- Hinge pin between a prosthetic finger's link and its tip. It's pushed in by hand, without tools or glue.
- Datum: outer face of the tip's first cheek; y along the pin.
- First cheek, y = 0 to 2.7: bore 4.8 mm, with a recess 5.8 mm wide and 1.4 mm deep that keys a head.
- Link, in the 6 mm gap: 5.4 mm wide, bored 4.8 mm, turning through 96°.
- Second cheek, y = 8.7 to 11.4: bore 4.6 mm with a floor 1.85 mm below the axis. On the fingertip's side a ledge stands 1.85 mm from the axis, from y = 9.0 to 10.5. Over it, a key comes to 0.25 mm from the axis at heights above 1.1 mm. Behind the ledge the bore is 5.2 mm.
- Load: the link pushes toward the fingertip's side in a grasp. A knock on the open finger puts 63 N on the pin.
- 160 a year.

A pin split down the middle would put its slit through the section that carries the load. Here the slit is off centre: it is 0.6 mm wide and 6.4 mm deep, and frees one prong of 0.9 mm on the ledge's side. The rest stays a solid axle that bears in both cheeks.

With 63 N from the link the bending moment is about 73 N mm. The axle beside the slit is 2.7 mm deep there, with a modulus near 3 mm³, so it sees about 24 MPa, against some 50 MPa for PLA.

The prong only latches. Its square barb catches by 0.35 mm, and the link's push in a grasp presses it further behind the ledge. The shank is 4.4 mm. A head 5.4 mm wide fits the recess, so the pin goes in only one way round. The length is 11.8 mm, with 0.4 mm of end play.

It is printed solid in PLA, lying on its flat, so the layers run along axle and prong.

The part in FreeCAD (millimetres):

```python
"""Fingertip pin."""

import math

import FreeCAD as App
import Part
from FreeCAD import Vector

KEY_PLAY = 0.1  # between faces that only lie on each other
LEAD_IN = 0.4
PIN_D = 4.4
PRONG, PRONG_BLEND = 0.9, 1.5  # thickness, and radius at the root; snapping in strains a prong by 1.2 %
JOURNAL_OVER = 0.5  # the shank's full round ends this far past the bottom of the slit
BARB_LENGTH, BARB_RAMP = 0.9, 0.6
END_PLAY = 0.4  # behind the barbs, with the head at the bottom of its recess
THROAT_LENGTH = 1.5  # of the narrow part of a seat, which the barbs snap through
PIN_SLIT, PIN_SLIT_DEPTH = 0.6, 6.4
BARB, NECK_PLAY = 0.35, 0.25  # how far the square barb catches, for a pull of 11 N; play between ledge and prong
PRONG_ROOT, PRONG_TOP = 2, 0.9  # its outer face at the root and its upper edge, from the axis
PRONG_NECK = PIN_D / 2 - BARB - NECK_PLAY
AXLE_FACE = PRONG_NECK - PRONG - PIN_SLIT  # in the throat, where this face of the axle bears on a key over the prong
TIP_SHANK = dict(flat=1.7, head=5.4)
KNUCKLE_SHANK = dict(TIP_SHANK, flat=1.5)
PINS = {  # span: over the cheeks; far: the cheek at the barb's end; seat: length of the head; mirrored: the prong lies on +x
    "fingertip": dict(TIP_SHANK, span=11.4, far=2.7, seat=1.4),
    "thumb tip": dict(TIP_SHANK, span=13.2, far=3.6, seat=2),
    "long knuckle": dict(KNUCKLE_SHANK, span=27.2, far=4, seat=2.6),
    "short knuckle": dict(KNUCKLE_SHANK, span=13.8, far=3.9, seat=2.6, mirrored=True),
    "thumb knuckle": dict(KNUCKLE_SHANK, span=16.6, far=5.3, seat=2.6, mirrored=True),
}


def rounded_corner(a, b, c, radius):
    """Edges from a to c, with the corner at b rounded."""
    u, v = (a - b).normalize(), (c - b).normalize()
    half = u.getAngle(v) / 2
    reach = radius / math.tan(half)
    start, end = b + u * reach, b + v * reach
    middle = b + (u + v).normalize() * (radius / math.sin(half) - radius)
    return [Part.makeLine(a, start), Part.Arc(start, middle, end).toShape(), Part.makeLine(end, c)]


def pin_blank(d, flat, head, seat, length):
    """Head and shank, along +y from the head's outer face, with a ramp at the far end. It is printed lying on its flat."""
    r = d / 2
    # the profile hangs below the axis, so the seam of the round goes away with the flat
    profile = Part.makePolygon([
        Vector(0, 0, 0),
        Vector(0, 0, -r),
        Vector(0, length - BARB_RAMP, -r),
        Vector(0, length, -(r - BARB - KEY_PLAY)),
        Vector(0, length, 0),
        Vector(0, 0, 0),
    ])
    shank = Part.Face(profile).revolve(Vector(0, 0, 0), Vector(0, 1, 0), 360)
    shank = shank.cut(Part.makeBox(d + 2, length + 2, r, Vector(-r - 1, -1, -flat - r)))
    block = Part.makeBox(head, seat, r + flat, Vector(-head / 2, 0, -flat))
    block = block.makeFillet(LEAD_IN, [e for e in block.Edges if e.BoundBox.YLength > seat / 2])
    return shank.fuse(block).removeSplitter()


def prong_relief(r, journal, shoulder, root, neck, top, inner):
    """What is taken off a shank to slim the prong on its -x side: the outer flank up to the barb, and all over its upper edge."""
    z = -r - 1
    start = Vector(-r - 1, journal - 1, z)
    waist = Vector(-neck, shoulder - THROAT_LENGTH - END_PLAY, z)
    outline = rounded_corner(start, Vector(-root, journal + r - root, z), waist, PRONG_BLEND)
    outline += Part.makePolygon([waist, Vector(-neck, shoulder, z), Vector(-r - 1, shoulder, z), start]).Edges
    flank = Part.Face(Part.Wire(outline)).extrude(Vector(0, 0, 2 * (r + 1)))

    start = Vector(-inner, journal - 1, r + 1)
    end = Vector(-inner, shoulder + 2, top)
    outline = rounded_corner(start, Vector(-inner, journal + r - top, top), end, 2 * PRONG_BLEND)
    outline += Part.makePolygon([end, Vector(-inner, shoulder + 2, r + 1), start]).Edges
    edge = Part.Face(Part.Wire(outline)).extrude(Vector(-r, 0, 0))
    return flank.fuse(edge)


def pin_slit(root, waist, end):
    """The slit around its middle line, which bends at the waist and then runs along +y, out of the pin's end."""
    h = PIN_SLIT / 2
    lean = math.atan2(waist.x - root.x, waist.y - root.y)
    along = Vector(math.sin(lean), math.cos(lean), 0) * h
    side = Vector(math.cos(lean), -math.sin(lean), 0) * h
    bend = Vector(math.cos(lean / 2), -math.sin(lean / 2), 0) * h
    across = Vector(h, 0, 0)
    outline = [
        Part.makeLine(root + side, waist + side),
        Part.Arc(waist + side, waist + bend, waist + across).toShape(),
    ]
    outline += Part.makePolygon([
        waist + across,
        end + across,
        end - across,
        waist + Vector(-h, h * math.tan(lean / 2), 0),
        root - side,
    ]).Edges
    outline.append(Part.Arc(root - side, root - along, root + side).toShape())
    return Part.Face(Part.Wire(outline)).extrude(Vector(0, 0, 2 * PIN_D))


def snap_pin(flat, head, span, seat, mirrored=False, **_):
    """A digit's pin. It is longer than its span by its end play, so a knock on its end doesn't reach the barb."""
    length = span + END_PLAY
    shoulder, bottom = length - BARB_LENGTH, length - PIN_SLIT_DEPTH
    waist = shoulder - END_PLAY - THROAT_LENGTH
    at_root, at_waist = PRONG + PIN_SLIT / 2 - PRONG_ROOT, -AXLE_FACE - PIN_SLIT / 2  # x of the slit's middle
    pin = pin_blank(PIN_D, flat, head, seat, length)
    pin = pin.cut(pin_slit(
        Vector(at_root, bottom + PIN_SLIT / 2, -PIN_D),
        Vector(at_waist, waist, -PIN_D),
        Vector(at_waist, length + 1, -PIN_D),
    ))
    pin = pin.cut(prong_relief(PIN_D / 2, bottom + JOURNAL_OVER, shoulder, PRONG_ROOT, PRONG_NECK, PRONG_TOP, -(at_root + at_waist) / 2))
    if mirrored:
        pin = pin.mirror(Vector(0, 0, 0), Vector(1, 0, 0))
    return pin


result = snap_pin(**PINS["fingertip"])
Part.show(result)
```
